The sliding glass of a clean bench hangs on belts. At each of three hanging points, two steel plates are bolted through the glass, and a cushion is needed between each plate and the glass.

- Datum: the top edge of the glass, on the hanging point's centreline.
- The glass is toughened, 5 mm thick, and must not touch steel.
- The plates are 70 mm wide and reach from 28 mm above the datum to 40 mm below it.
- Two M6 bolts pass through, 20 mm to each side and 22 mm below the datum. The glass has 11 mm holes there, with loose nylon sleeves 10 mm across and 5 mm long.
- With the bolts tight, each plate should stand 1.7 mm from the glass.
- The belt may pull upwards with 357 N if the glass jams.
- 70% ethanol reaches the joint; rooms are at 15 to 35 °C.
- Six per bench, so 2,400 a year.

Toughened glass can shatter from a hard point on its surface, so the cushion has to spread the bolts' grip evenly. A flat piece of EPDM does this and stands ethanol. It is die-cut from 2 mm sheet, which needs only a steel-rule die, not a mould.

Tightening takes the pad from 2 to 1.7 mm, a squeeze of 15%. Under a hard pull the sleeved bolts can bear on the glass as well, and the rubber still keeps the plates well off it.

The pad is 70 × 36 mm. It is as wide as the plate and reaches down to the plate's lower edge, so no steel corner can tip onto the glass. At the top it stops 4 mm below the edge of the glass and does not press on the ground corner. Its own corners are rounded to 4 mm.

The two holes are 6.6 mm. They pass an M6 bolt but not the 10 mm sleeve, so the pads on both sides keep the sleeve inside the glass.

CAD program (CadQuery, mm):

```python
"""Clamp pad."""

import cadquery as cq

PAD = 2
BOLT_PITCH = 40
BOLT_DROP = 22
SIDES = (1, -1)
HANGER_HOLES = [(s * BOLT_PITCH / 2, -BOLT_DROP) for s in SIDES]
width = 70
height = 36
thick = PAD
r = 4
holes = HANGER_HOLES
d = 6.6
centre = (0, -BOLT_DROP)

result = (
    cq.Workplane("XY")
    .center(*centre)
    .rect(width, height)
    .extrude(thick)
    .edges("|Z")
    .fillet(r)
    .cut(cq.Workplane("XY").pushPoints(holes).circle(d / 2).extrude(thick))
)
```
